- Plain bearing on an M8 bolt for slow, hand-moved steel plates on a belt grinder. One carries the feed lever, three guide the sliding bracket of the rear work rest, and one joins that bracket to its link.
- Moving plate: 8 mm thick, with a hole or slot 12.2 mm wide. Its outer face runs 10 mm from the fixed face, which it must not touch.
- Outside the plate lies a 24 mm washer, 2 mm thick, under the bolt's head.
- The bolt has to be fully tightened while the plate stays free, with at most 0.5 mm of end play.
- Worst side load, at the lever: 100 N by hand at 340 mm drives a pin 75 mm from the pivot with 453 N, leaving 353 N.
- Worst end load, at the rest: 266 N, 151 mm beside guides 50 mm apart, so 800 N.
- Steel grit, no regular oiling.
- 2,000 a year.

A bolt that clamps the moving plate would lock it, and a loose bolt works free. So the bush takes the clamping and the plate turns or slides on it. At 2,000 a year a small turned part in 11SMnPb30 is right, since this steel cuts cleanly at speed. It is blackened, which hardly changes the fit.

The neck is 12 mm in diameter and 8.4 mm long. That gives an 8 mm plate 0.4 mm of end play and 0.2 mm in its hole, enough for fine grit to pass without jamming. The side load presses with 353 / (12 x 8) = 3.7 MPa, low enough for steel on steel at hand speed.

A 25 mm collar, 1.6 mm thick, fills the rest of the 10 mm. It holds the plate off the fixed face and reaches 6.4 mm past each side of the hole or slot, so the plate can't tip over it. The 8.2 mm bore slips over the bolt.

The model, in build123d:

```python
"""Pivot bush."""

from functools import cache
from math import acos, sin, tan
from build123d import *

BOLT_BUSH = 8.2
PIVOT_BUSH_L = 10  # the collar bush on which the feed lever turns and the rear rest slides
LEVER_T = 8
LEVER_BUSH = 12
LEVER_PLAY = 0.4
PIVOT_COLLAR = 25


def outline(*corners):
    """A face through corners (u, v) or (u, v, radius)."""
    points, ends, edges = [Vector(c[0], c[1]) for c in corners], [], []
    for k, corner in enumerate(corners):
        here, radius = points[k], corner[2] if len(corner) > 2 else 0
        back, on = (points[k - 1] - here).normalized(), (points[(k + 1) % len(points)] - here).normalized()
        half = acos(max(-1, back.dot(on))) / 2
        ends.append((here + back * radius / tan(half), here + on * radius / tan(half)))
        if radius:
            edges.append(Edge.make_three_point_arc(ends[k][0], here + (back + on).normalized() * radius * (1 / sin(half) - 1), ends[k][1]))
    edges += [Edge.make_line(a[1], b[0]) for a, b in zip(ends, ends[1:] + ends[:1]) if (a[1] - b[0]).length > 1e-6]
    face = Face(Wire.combine(edges)[0])
    return face if face.normal_at().Z > 0 else -face


def turned(*corners, mode=Mode.ADD):
    """Revolves corners (r, z) about z."""
    revolve(Plane.XZ * outline(*corners), Axis.Z, mode=mode)


def lever_bush(neck, body, top):
    bore, r = BOLT_BUSH / 2, body / 2
    with BuildPart() as bush:
        turned((bore, 0), (LEVER_BUSH / 2, 0), (LEVER_BUSH / 2, neck), (r, neck), (r, top), (bore, top))
    return bush.part


@cache
def make_pivot_bush():
    return lever_bush(LEVER_T + LEVER_PLAY, PIVOT_COLLAR, PIVOT_BUSH_L)


result = make_pivot_bush()
```
